- Yearly need: 1,000.
- Job: the main deck of a racing quadcopter. It clamps four motor arms from above and carries the circuit boards and the posts of the cage.
- Datum: deck centre, y forward.
- Arms below: roots 7.5 mm wide at 45, 135, 225 and 315 degrees, each with M3 screws at 10.8 and 32.5 mm from the centre.
- Boards: M3 on a 30.5 mm square.
- Posts: 5 mm across, at x = ±13.5, y = ±39.5, each held by an M3 screw from below.
- A 16 mm battery strap crosses the middle and drops on the left and right, 14 mm and more from the centre.
- Leads and ties must pass through the deck.
- Loads: 250 N of push along each arm line at full thrust; 50 N down on each post in a crash.
- Used outdoors in the wet; weight matters; no fibre laminates.

Two jobs shape the outline. An X of 7.5 mm lobes covers the arm roots, and a deck at each end runs out to two ears under the posts. The sides stay open between the lobes for the strap.

Each ear is a short cantilever. Where it leaves the deck it is about 8 mm wide, 7.3 mm from the post, so 50 N gives 365 N mm and about 120 MPa in 1.5 mm sheet. 7075-T6 bears that with a wide margin at about 10 g.

Metal between the ears would carry little, so a bay cuts the deck back to 32.2 mm from the centre. Two triangular windows, with sides parallel to the arms, take out more and pass leads and ties.

The plate is drilled and routed from sheet, windows before the outline, so that it is still held firmly while they are cut. Holes are 3.2 mm for M3. Anodising protects it outdoors.

The part in CadQuery (millimetres):

```python
"""Main plate."""

import math
import cadquery as cq

arm_angles = (45, 135, 225, 315)
stack_pitch = 30.5  # flight controller standard, 30.5 x 30.5 with M3
stack_r = stack_pitch / math.sqrt(2)
inner_screw_r = 10.8
outer_screw_r = 32.5
post_x = 13.5
post_y = 39.5
posts = [(post_x, post_y), (-post_x, post_y), (-post_x, -post_y), (post_x, -post_y)]
hole_d = 3.2  # ISO 273 close clearance for M3; the clamp's friction holds the arms
lead_in = 0.3
plate_t = 1.5
corner_r = 1.1  # least inside corner of the routed pieces
root_w = 7.5  # also the width of the plates' lobes
crotch_r = 9  # between neighbouring roots, and the main plate's lobes above them
deck_root_x = 17.7
ear_outer_x = 16.8
ear_inner_x = 9.7
ear_tip_y = 44.5
ear_chamfer = 2.4
ear_r = 1.5
bay_x = 9.2
bay_y = 32.2
bay_r = 5
window_apex_y = 12
window_base_y = 20.4
window_apex_r = 3.5
window_corner_r = 1.4


def polar(r, angle):
    return (r * math.cos(math.radians(angle)), r * math.sin(math.radians(angle)))


def corners(body, *points):
    """The body's upright edges that lie at these points."""
    upright = body.edges("|Z")
    return body.newObject(
        [upright.edges(cq.selectors.NearestToPointSelector((x, y, plate_t / 2))).val() for x, y in points]
    )


def lobes():
    """The X that clamps the four arm roots, flush with their sides."""
    length = 2 * outer_screw_r + root_w
    cross = cq.Workplane("XY").slot2D(length, root_w, arm_angles[0]).extrude(plate_t)
    cross = cross.union(cq.Workplane("XY").slot2D(length, root_w, arm_angles[1]).extrude(plate_t))
    crotch = root_w / math.sqrt(2)
    return corners(cross, (crotch, 0), (0, crotch), (-crotch, 0), (0, -crotch)).fillet(crotch_r)


def clamp_holes():
    return [polar(r, angle) for angle in arm_angles for r in (inner_screw_r, stack_r, outer_screw_r)]


def main_outline():
    lobe_side = root_w / math.sqrt(2)
    deck_root = (deck_root_x, deck_root_x + lobe_side)
    ear = [(ear_outer_x, ear_tip_y - ear_chamfer), (ear_outer_x - ear_chamfer, ear_tip_y),
           (ear_inner_x + ear_chamfer, ear_tip_y), (ear_inner_x, ear_tip_y - ear_chamfer)]
    deck = (
        cq.Workplane("XY")
        .polyline([(0, 0), (deck_root_x, deck_root_x), deck_root, *ear, (bay_x, bay_y), (0, bay_y)])
        .close()
        .extrude(plate_t)
    )
    deck = corners(deck, *ear).fillet(ear_r)
    deck = corners(deck, (bay_x, bay_y)).fillet(bay_r)
    deck = deck.mirror("YZ", union=True)
    deck = lobes().union(deck).union(deck.mirror("XZ"))
    return corners(
        deck, *[(i * deck_root[0], j * deck_root[1]) for i in (1, -1) for j in (1, -1)]
    ).fillet(corner_r)


def main_windows():
    """They lighten the deck and pass leads and ties; their sides run along the arms."""
    half = window_base_y - window_apex_y
    window = (
        cq.Workplane("XY")
        .polyline([(0, window_apex_y), (half, window_base_y), (-half, window_base_y)])
        .close()
        .extrude(plate_t)
    )
    window = corners(window, (0, window_apex_y)).fillet(window_apex_r)
    window = corners(window, (half, window_base_y), (-half, window_base_y)).fillet(window_corner_r)
    return window.mirror("XZ", union=True)


plate = (
    main_outline()
    .cut(main_windows())
    .faces(">Z")
    .workplane(origin=(0, 0, 0))
    .pushPoints(clamp_holes())
    .cskHole(hole_d, hole_d + 2 * lead_in, 90)
    .pushPoints(posts)
    .hole(hole_d)
)

result = plate
```
